This piece joins a mincer's auger to its knife and centres the auger in the cutting plate. Datum: the plane of the cut, where knife meets plate.

- Forward: the hardened plate, 11.4 mm bore, 15 long over its hub. The stud turns in it at 100 rpm.
- Behind: the knife's 13.2 mm square hole, corner radius 0.6, usable from 2 to 10. The knife's back must rest on something at 10.
- The iron auger has a 22.2 mm recess with its floor at 14, then an M16 × 2 right-hand thread to 46.

Torque is 40 N m, in the sense that tightens the thread. Knife and plate come off daily; the stud stays in. Meat, fat and washing water all round. We build 3,000 heads a year, one stud in each.

Two ends want different things: the front must resist wear, the thread must stay tough. So I turn it from 420 stainless bar and harden only the pilot and the square.

The pilot is ground to 11.3 mm, for 0.1 of play, and reaches 18 forward, through the whole plate. Behind it a 10.7 mm groove lets the grinding wheel run out. The square is 13.0 across and 8 long, with its corners turned to 17.5 so that they clear the radii in the knife.

A 22 mm collar, 4 thick, fills the distance between the auger's recess and the knife's back. The M16 thread follows after a 13 mm relief, with 24 mm of length because it holds in iron. That relief is the thinnest part under torque: 16 × 40,000 / (π × 13³) = 93 MPa.

The part in FreeCAD (millimetres):

```python
"""Knife stud. z = 0 is the plane of the cut."""

import FreeCAD as App
import Part
from FreeCAD import Vector

PLATE_BORE = 11.4
KNIFE_SQUARE = 13.2
KNIFE_T = 10
PILOT_D, PILOT_L, PILOT_CHAMFER = PLATE_BORE - 0.1, 18, 1
STUD_SQUARE, STUD_CORNER_D, STUD_SQUARE_L = KNIFE_SQUARE - 0.2, 17.5, 8
PILOT_RELIEF_D, PILOT_RELIEF_L = 10.7, 1.5  # run-out for the grinding wheel
COLLAR_D = 22
COLLAR_T = 4
STUD_THREAD = 16
STUD_THREAD_L = 29
STUD_RELIEF_D = 13
STUD_RELIEF_L = 5


square, shoulder = KNIFE_T - STUD_SQUARE_L, KNIFE_T + COLLAR_T
relief, end = shoulder + STUD_RELIEF_L, shoulder + STUD_THREAD_L

# (diameter, height) corners
outline = [
    (0, -PILOT_L), (PILOT_D - 2 * PILOT_CHAMFER, -PILOT_L), (PILOT_D, PILOT_CHAMFER - PILOT_L),
    (PILOT_D, square - PILOT_RELIEF_L), (PILOT_RELIEF_D, square - PILOT_RELIEF_L), (PILOT_RELIEF_D, square),
    (STUD_CORNER_D, square), (STUD_CORNER_D, KNIFE_T), (COLLAR_D, KNIFE_T), (COLLAR_D, shoulder),
    (STUD_RELIEF_D, shoulder), (STUD_RELIEF_D, relief), (STUD_THREAD, relief),
    (STUD_THREAD, end - 1.5), (STUD_THREAD - 3, end), (0, end),
]
points = [Vector(d / 2, 0, z) for d, z in outline]
profile = Part.Face(Part.makePolygon(points + points[:1]))
stud = profile.revolve(Vector(0, 0, 0), Vector(0, 0, 1), 360)

around_square = Part.makeCylinder(COLLAR_D / 2, STUD_SQUARE_L, Vector(0, 0, square)).cut(
    Part.makeBox(
        STUD_SQUARE, STUD_SQUARE, STUD_SQUARE_L,
        Vector(-STUD_SQUARE / 2, -STUD_SQUARE / 2, square),
    )
)

result = stud.cut(around_square)
Part.show(result)
```
